- Leads coolant from a funnel with a 30 mm spout through a chiller's lid into its tank, and holds the fill cap.
- Heights are from the tank top's outer face.
- Tank top: 1 mm stainless 304 with a 48.1 mm hole.
- Lid: coated steel, upper face at 78 mm, with a 54 mm hole on the same axis.
- A rubber ring lies on the lid, from 78 to 82 mm. Its free bore is 48.8 mm, and it must grip the neck so that spills stay out of the cabinet.
- Cap: male M45 x 3 thread. When closed, its spigot ends at 74.15 mm and its ceiling is at 84.85 mm. It is turned by hand with about 1 N m.
- Water-glycol at -10 to 25 °C; no pressure.
- 2,000 needed a year.

A 30 mm spout must go in, and air should be able to leave beside it. The bore is 42 mm, which leaves a 6 mm gap all round and also suits the core of the M45 x 3 thread.

The neck is turned from stainless 304, which welds to the tank top and isn't attacked by water-glycol. At its foot a 48 mm pilot, 3 mm long, drops into the hole, and a 1 mm shoulder sets it square and at the right height for welding.

Outside it measures 50 mm. That stretches the rubber ring by 1.2 mm, so the ring grips. It also leaves 2 mm to the lid's hole, so the cold neck doesn't touch the coated steel. The wall is 2.5 mm at the thread's root and 4 mm below it.

The top is at 84 mm, 0.85 mm under the cap's ceiling, so the cap can seat on its ring first. The thread is 13 mm deep; the spigot uses 9.9 mm of it.

The part in OpenSCAD (millimetres):

```openscad
// Filler neck. Female M45 x 3 at the top
// z = 0 is the pilot's lower end, 3 mm below the tank top's outer face. TANK_TOP and NECK_TOP are heights above the floor the chiller stands on.

$fn = 96;

TANK_TOP = 412;
NECK_D = 50;
NECK_TOP = 496;
CAP_THREAD = 45;
CAP_GRIP = 11;
WELD_IN = 3;
SHOULDER = 1;
NECK_H = NECK_TOP - TANK_TOP + WELD_IN;
NECK_BORE = 42;

// Outline of the step by which a fitting sits square in the tank's wall, with its shoulder at z.
function pilot(d, z = 0) =
    [[d / 2 - SHOULDER, z - WELD_IN], [d / 2 - SHOULDER, z], [d / 2, z]];

module neck() {
    h = NECK_H;
    r = NECK_D / 2;
    thread = CAP_THREAD / 2;
    bore = NECK_BORE / 2;

    rotate_extrude()
        polygon([
            [bore, 0], each pilot(NECK_D, WELD_IN), [r, h - 0.5], [r - 0.5, h], [thread, h],
            [thread, h - CAP_GRIP - 2], [bore, h - CAP_GRIP - 2]
        ]);
}

neck();
```
